A machine's electrical cabinet needs a front door. Two fixed posts stand 27 mm in front of it and cover 28 mm of each side over its lower half, so it cannot swing. Heights are from the door's lower edge, widths from its middle.

- Opening: 458 mm wide, 483 mm high. A ledge carries the door at the bottom, where two locating tabs will be welded on at ±150.
- A 4.5 mm foam seal runs round the opening, its face 13.5 mm behind the cabinet's front.
- Quarter-turn lock, 19 mm with 16 mm flats, at height 440.
- Two hooks for a 2 kg pendant: M4 screws at ±47, heights 314 and 330.
- Rating plate: M3 screws on 135 by 78 mm, centred 144 to the right at height 430.
- M4 earth stud at height 150.
- Oil mist; 60 a year.

Since the posts rule out hinges, the door is a light pan that lifts out. It is laser cut from 1.9 mm DC01 and bent. At 454 by 480 mm it leaves 2 mm at each side and 3 mm above, which gives room to tilt it free.

Flanges on all four sides are 15 mm deep. They stiffen the sheet, and their edges press 1.5 mm into the foam when the face is flush with the cabinet. The flanges stop 4.8 mm short of each corner, so neighbouring bends do not collide. Left open, each corner would have a notch 4.8 mm square in the face, and 4 mm between the flange ends all the way back to the foam, where oil mist would get past the seal. So a 15 mm length of 5 mm square mild steel bar is welded into each corner along all its joints. It fills the notch over the full depth, and is ground flush with the face and the flanges, with its outer edges rounded to 3.8 mm like the bends.

The lock's hole has two flats, 16.4 mm apart, so the lock cannot turn with its key. Hooks and rating plate screw into pressed-in nuts, which keeps their fixing possible from the front. A 4 mm hole takes the earth stud. The door is powder coated after welding.

The part in build123d (millimetres):

```python
"""Door. It lifts out, as the posts in front stand in the way of a hinged one."""

from build123d import *

G14 = 1.9
CLINCH = {3: (4.2, 6.3, 1.5), 4: (5.4, 7.9, 2), 5: (6.4, 8.7, 2), 6: (8.7, 11, 4)}  # clinch nuts: hole, body and height


def grid(us, vs):
    return [(u, v) for u in us for v in vs]


def pair(half, middle=0):
    return (middle - half, middle + half)


DOOR_W = 454
DOOR_H = 480
DOOR_DEEP = 15
DOOR_STUD = (0, 150)
LOCK_Z, LOCK_D, LOCK_FLATS = 440, 19, 16
PLATE_W, PLATE_H, PLATE_AT = 147, 90, (144, 430)
PLATE_SCREWS = grid(pair(PLATE_W / 2 - 6), pair(PLATE_H / 2 - 6))
HOOK_X, HOOK_Z, HOOK_SCREWS = 47, 295, [(0, 19), (0, 35)]
STUD_D = 4


def front(y, points):
    return [Pos(x, y, z) * Rot(90, 0, 0) for x, z in points]


def shifted(points, by):
    return [(u + by[0], v + by[1]) for u, v in points]


BELOW = (Align.CENTER, Align.CENTER, Align.MAX)
CUT = Mode.SUBTRACT


def bore(places, d, depth):
    with Locations(*places):
        Cylinder(d / 2, depth, align=BELOW, mode=CUT)


def clinch_holes(places, m, depth):
    bore(places, CLINCH[m][0], depth)


def bent(path, t):
    """The section of a sheet that lies to the left of the path, bent at an inner radius of one thickness."""
    points = [Vector(p) for p in path]
    ways = [(b - a).normalized() for a, b in zip(points, points[1:])]
    normals = [Vector(-w.Y, w.X) for w in (ways[0], *ways, ways[-1])]
    others = [p + (a + b) * (t / (1 + a.dot(b))) for p, a, b in zip(points, normals, normals[1:])]
    with BuildSketch() as sketch:
        Polygon(*[(p.X, p.Y) for p in points + others[::-1]], align=None)
        for p, q, a, b in zip(points[1:], others[1:], ways, ways[1:]):
            outer, inner = (p, q) if a.cross(b).Z > 0 else (q, p)
            fillet(sketch.vertices().sort_by_distance(inner)[0], t)
            fillet(sketch.vertices().sort_by_distance(outer)[0], 2 * t)
    return sketch.sketch


def along_x(sketch, xs, mode=Mode.ADD):
    """Extrudes a section drawn in y and z."""
    extrude(Plane.YZ.offset(xs[0]) * sketch, xs[1] - xs[0], dir=(1, 0, 0), mode=mode)


HOOK_HOLES = [hole for x in pair(HOOK_X) for hole in shifted(HOOK_SCREWS, (x, HOOK_Z))]

half, corner = DOOR_W / 2, 2 * G14 + 1
with BuildPart() as filler:  # square bar, welded into each corner and ground to the radius of the bends
    Box(corner, DOOR_DEEP, corner, align=(Align.MIN, Align.MIN, Align.MIN))
    fillet(filler.edges().filter_by(lambda e: e.distance_to(Vertex(0, 0, 0)) < 1), 2 * G14)
with BuildPart() as part:
    along_x(bent([(DOOR_DEEP, DOOR_H), (0, DOOR_H), (0, 0), (DOOR_DEEP, 0)], G14), pair(half - corner))
    extrude(Pos(0, 0, corner) * bent([(-half, DOOR_DEEP), (-half, 0), (half, 0), (half, DOOR_DEEP)], G14), DOOR_H - 2 * corner)
    for turn, (x, z) in enumerate([(-half, 0), (-half, DOOR_H), (half, DOOR_H), (half, 0)]):
        add(Pos(x, 0, z) * Rot(0, 90 * turn, 0) * filler.part)  # keeps oil mist out
    with BuildSketch(Plane.XZ.shift_origin((0, 0, LOCK_Z))):
        Circle(LOCK_D / 2 + 0.2)
        Rectangle(LOCK_FLATS + 0.4, 2 * LOCK_D, mode=Mode.INTERSECT)  # the lock's flats
    extrude(amount=-G14, mode=CUT)
    clinch_holes(front(0, shifted(PLATE_SCREWS, PLATE_AT)), 3, G14)
    clinch_holes(front(0, HOOK_HOLES), 4, G14)
    bore(front(0, [DOOR_STUD]), STUD_D, G14)

result = part.part
```
